We need the outer panel for one end of a wheeled equipment cabinet, 300 a year. It covers the end and both rounded corners, lets cooling air through, and must keep fingers out.

Heights are from the shop floor, sideways sizes from the end's centre line as seen from outside, and depths from the worktop's end edge.

- Floor plate: 596 wide, corner radius 88.5, underside at 163.
- Worktop: 600 wide, corner radius 90, underside at 958.6.
- Back panel begins 151.5 back; the leaves of the door hinges, opposite, 151. The hinges' knuckles reach to 149.6 back, but lie at least 300.3 from the centre line.
- M6 threads in two 50.8 wide uprights, whose faces lie 1.5 back: 138 and 162 to each side, at heights 233, 565 and 897.
- M6 threads in the side posts, whose faces lie 298.5 to each side: 139 back, same heights.
- Mains inlet: 27.4 × 47.4 body, 6 left, height 270, with M3 threads 30 above and below its centre.
- M6 earth screw: 66 left, height 340.

It gets knocked by trolleys and wiped down.

One sheet wraps the end and both corners, so no seam falls on a corner that gets knocked. It is 1.52 mm DC01 steel, laser cut, bent to an outside radius of 90 mm to follow the worktop, and powder coated. A spot 14 mm across is masked on the inside round the earth screw's hole, so that the toothed washer under its tag meets bare steel. It stops 150.5 mm back, which leaves 1 mm to the back panel and 0.5 mm to the leaves of the door's hinges, and 0.5 mm under the worktop. The hinges' knuckles overlap its edge by 0.9 mm and stand 0.3 mm in front of it, less the coating.

Eighteen screw holes are 7 mm for M6, so the panel can shift half a millimetre each way to suit a welded frame.

Air passes through staggered 5 mm holes, too small for a finger. They lie within 118 mm of the centre line, because the uprights would block them further out. Holes that would come too close to the inlet or the earth screw are left out, so there is whole metal round both. The inlet's window is 28 × 48 mm, 0.3 mm clear all round.

CAD program (FreeCAD, mm):

```python
"""Arm end skin. x is measured from the cabinet's middle, so the worktop's end edge lies at x = 580; y runs to the right as seen from outside, and z up from the shop floor."""

import math
import FreeCAD as App
import Part
from FreeCAD import Vector

LENGTH, WIDTH, HEIGHT, CORNER = 1160, 600, 965, 90
WORKTOP = 6.35
FLOOR = 7.94
SKIN = 1.52
OPENING, SCREW_EDGE, SCREW_RISE, STRIP_Y = 858, 12, 332, 150
CASTOR_HEIGHT = 125
PAD = (100, 76.2, 38.1)
END_VENTS = (5, 10, 25.5, 26, 25)
INLET_AT = (-6, 270)
INLET_CUT = (28, 48)
INLET_SCREWS = 30
EARTH_Z = 340
SKIN_EARTH_Y = -66
FRAME_X, FRAME_Y = LENGTH / 2 - SKIN, WIDTH / 2 - SKIN
FLOOR_Z = CASTOR_HEIGHT + PAD[2]
FRAME_Z0, FRAME_Z1 = FLOOR_Z + FLOOR, HEIGHT - WORKTOP
MID_Z = (FRAME_Z0 + FRAME_Z1) / 2
SCREW_ROWS = (-SCREW_RISE, 0, SCREW_RISE)
CLEAR = {2: 2.4, 3: 3.4, 4: 4.5, 5: 5.5, 6: 6.6, 8: 9, 10: 11}


def drill(part, bores):
    """Cuts plain holes, each given by its mouth, direction and diameter, through the skin."""
    return part.cut([Part.makeCylinder(d / 2, 3 * SKIN, at - along * SKIN, along) for at, along, d in bores])


def span(size):
    return (-size / 2, size / 2)


def vents(pattern):
    """Staggered holes about the origin."""
    _, columns, across, rows, rise = pattern
    return [((c - (columns - 1) / 2) * across, (r - (rows - 1) / 2) * rise) for c in range(columns) for r in range(rows) if (c + r) % 2 == 0]


def end_hole(y, z, d):
    return Vector(LENGTH / 2, y, z), Vector(-1, 0, 0), d


def strip_screws():
    return [end_hole(y + step, MID_Z + rise, CLEAR[6] + 0.4) for y in span(2 * STRIP_Y) for step in span(2 * SCREW_EDGE) for rise in SCREW_ROWS]


def post_screws():
    return [(Vector(OPENING / 2 + SCREW_EDGE, s * WIDTH / 2, MID_Z + rise), Vector(0, -s, 0), CLEAR[6] + 0.4) for s in (1, -1) for rise in SCREW_ROWS]


def wrap(start, x, y, corner, s):
    """The edges of one face of the skin, in order round the +x end and both its corners; s is the side it ends on."""
    bend = corner * math.sqrt(0.5)
    a = Vector(start, -s * y, FLOOR_Z)
    b = Vector(x - corner, -s * y, FLOOR_Z)
    b_mid = Vector(x - corner + bend, -s * (y - corner + bend), FLOOR_Z)
    c = Vector(x, -s * (y - corner), FLOOR_Z)
    d = Vector(x, s * (y - corner), FLOOR_Z)
    d_mid = Vector(x - corner + bend, s * (y - corner + bend), FLOOR_Z)
    e = Vector(x - corner, s * y, FLOOR_Z)
    f = Vector(start, s * y, FLOOR_Z)
    return [Part.makeLine(a, b), Part.Arc(b, b_mid, c).toShape(), Part.makeLine(c, d), Part.Arc(d, d_mid, e).toShape(), Part.makeLine(e, f)]


def end_skin(fittings, blanks=()):
    """Wraps the +x end and both its corners; vents keep clear of the fittings' holes and of the blank places."""
    start = OPENING / 2 + 0.5
    profile = Part.Face(Part.Wire([
        *wrap(start, LENGTH / 2, WIDTH / 2, CORNER, 1),
        Part.makeLine(Vector(start, WIDTH / 2, FLOOR_Z), Vector(start, FRAME_Y, FLOOR_Z)),
        *wrap(start, FRAME_X, FRAME_Y, CORNER - SKIN, -1),
        Part.makeLine(Vector(start, -FRAME_Y, FLOOR_Z), Vector(start, -WIDTH / 2, FLOOR_Z)),
    ]))
    skin = profile.extrude(Vector(0, 0, FRAME_Z1 - FLOOR_Z - 0.5))
    holes = [end_hole(y, MID_Z - 20 + z, END_VENTS[0]) for y, z in vents(END_VENTS)]
    clear = [h for h in holes if all((h[0] - at).Length > d / 2 + 9 for at, _, d in (*fittings, *blanks))]
    return drill(skin, [*strip_screws(), *post_screws(), *fittings, *clear])


def inlet_screws():
    return [end_hole(INLET_AT[0], INLET_AT[1] + z, CLEAR[3]) for z in span(2 * INLET_SCREWS)]


skin = end_skin([*inlet_screws(), end_hole(SKIN_EARTH_Y, EARTH_Z, CLEAR[6])], [end_hole(*INLET_AT, 2 * INLET_SCREWS)])
inlet_corner = Vector(LENGTH / 2 - 2 * SKIN, INLET_AT[0] - INLET_CUT[0] / 2, INLET_AT[1] - INLET_CUT[1] / 2)
skin = skin.cut(Part.makeBox(4 * SKIN, INLET_CUT[0], INLET_CUT[1], inlet_corner))

result = skin
Part.show(result)
```
